In a parts escapement a sliding finger carries a blade that holds back a queue. X is forward from the housing's nose, with the finger withdrawn; it travels 15 mm further out.
- Guide: 7.94 mm square before coating, full walls from X −23.8 to −0.3; a 4 mm grease gallery crosses at X −13.6.
- Blade: two #6-32 screws from the side, at X 6.3 and 14.1. The queue pushes sideways with 100 N midway between them.
- Drive rod from behind: 5 mm head, 1.92 long, ending at X −38.9, on a 3 mm neck; axis 0.65 mm outward. It pulls with 125 N and must unhook sideways.
- Lock: with the finger out, a lobe of 1.4 mm radius stands at X −27.25, 4.46 mm inward of the finger's axis. The finger may back off 1 mm, and must push the lobe aside when that is free.
- Greased, dusty; 1,000 a year.

Sliding wear and the lobe decide the material. On a 20° ramp, 125 N of pull becomes 365 N on a line contact, so I use 42CrMo4, hardened where the lobe runs. It is milled from square bar, ground on four sides and the ramp, and nickel plated.

The shank is 7.86 mm square. At 60.6 mm overall, the finger still fills the guide when fully out, and its 4 mm ramp ends just behind the full walls. The ramp lets the finger back off about 0.8 mm before it is held.

The tip is stepped to 5.1 mm on both sides, so a blade can sit on either. The T-slot opens on the outer side, away from the ramp, and leaves the rod's head 0.25 mm free at its closed end. Two 1.6 mm cross holes take grease to the outer face, one for each end of travel. At the hole near the mouth the queue bends the shank with about 40 MPa.

CAD program (OpenSCAD, mm):

```openscad
// Finger. From its rear end along X; the ramp faces +Y.

$fn = 96;
eps = 0.05;

IN = 25.4;
UNC6_D = 0.138 * IN;
LEAD = 0.3;  // lead-in chamfers
THREAD_LEAD = 0.1;  // countersink beyond a thread's major diameter
EDGE = 0.15;  // broken edges
PITCH = 16;
GUIDE = 5 / 16 * IN;  // standard square broach
FINGER = GUIDE - 0.08;  // leaves 0.04 of play after anodising and plating
FINGER_L = 60.6;  // it fills its whole guide even when out
TIP_L = 15.2;
TIP_T = 5.1;
TIP_ROOT = 0.4;
TIP_HOLE_END = 3.6;  // #6-32 UNC, for the user's blades
TIP_HOLE_PITCH = 7.8;
RAMP_L = 4;  // a locked finger gives 0.8 before the lobe holds it
RAMP_ANGLE = 20;
LIP_T = 2;  // the rod's head hooks in from the outer side
THROAT_W = 4;
T_SLOT_L = 2;
T_SLOT_W = 6;
FLOAT = 0.25;
GREASE_HOLES_X = [14.3, 27.1];  // one meets the gallery with the finger out, the other with it in
GREASE_HOLE_D = 1.6;
BORE_PITCH = 17.3;
ROD_OFFSET = (BORE_PITCH - PITCH) / 2;  // outward from the finger's axis
ROD_D = 5;
TIP_HOLES_X = [for (k = [0:1]) FINGER_L - TIP_HOLE_END - k * TIP_HOLE_PITCH];

face = FINGER / 2;

// A hole along Y through a thickness t, with a chamfer of lead at each mouth.
module hole(x, t, d, lead) {
    translate([x, 0, 0]) rotate([90, 0, 0]) {
        cylinder(d = d, h = t + 2 * eps, center = true);
        for (side = [0, 1])
            mirror([0, 0, side])
                translate([0, 0, t / 2 - lead])
                    cylinder(r1 = d / 2, r2 = d / 2 + lead + eps, h = lead + eps);
    }
}

module plan() {
    body_l = FINGER_L - TIP_L;
    offset(r = -TIP_ROOT) offset(delta = TIP_ROOT) {
        polygon([
            [0, -face],
            [body_l - LEAD, -face],
            [body_l, -face + LEAD],
            [body_l, face - LEAD],
            [body_l - LEAD, face],
            [0, face]
        ]);
        translate([0, -TIP_T / 2]) square([FINGER_L, TIP_T]);
    }
}

module ramp() {
    rise = eps * tan(RAMP_ANGLE);
    linear_extrude(FINGER + 2 * eps, center = true)
        polygon([
            [-eps, face - (RAMP_L + eps) * tan(RAMP_ANGLE)],
            [RAMP_L + eps, face + rise],
            [-eps, face + rise]
        ]);
}

// A slot open towards -Y, its round end reaching past the rod's axis.
module slot(x, length, width, past) {
    translate([x, 0, 0]) rotate([90, 0, 90])
        linear_extrude(length)
            translate([past - ROD_OFFSET - width / 2, 0]) {
                circle(d = width);
                translate([-FINGER, -width / 2]) square([FINGER, width]);
            }
}

difference() {
    linear_extrude(FINGER, center = true) plan();

    for (x = TIP_HOLES_X)
        hole(x, TIP_T, UNC6_D, THREAD_LEAD);

    // The ramp for the lobe, the T-slot for the rod's head, and the grease holes
    ramp();
    slot(-eps, LIP_T + 2 * eps, THROAT_W, THROAT_W / 2);
    slot(LIP_T, T_SLOT_L, T_SLOT_W, ROD_D / 2 + FLOAT);
    for (x = GREASE_HOLES_X)
        hole(x, FINGER, GREASE_HOLE_D, EDGE);
}
```
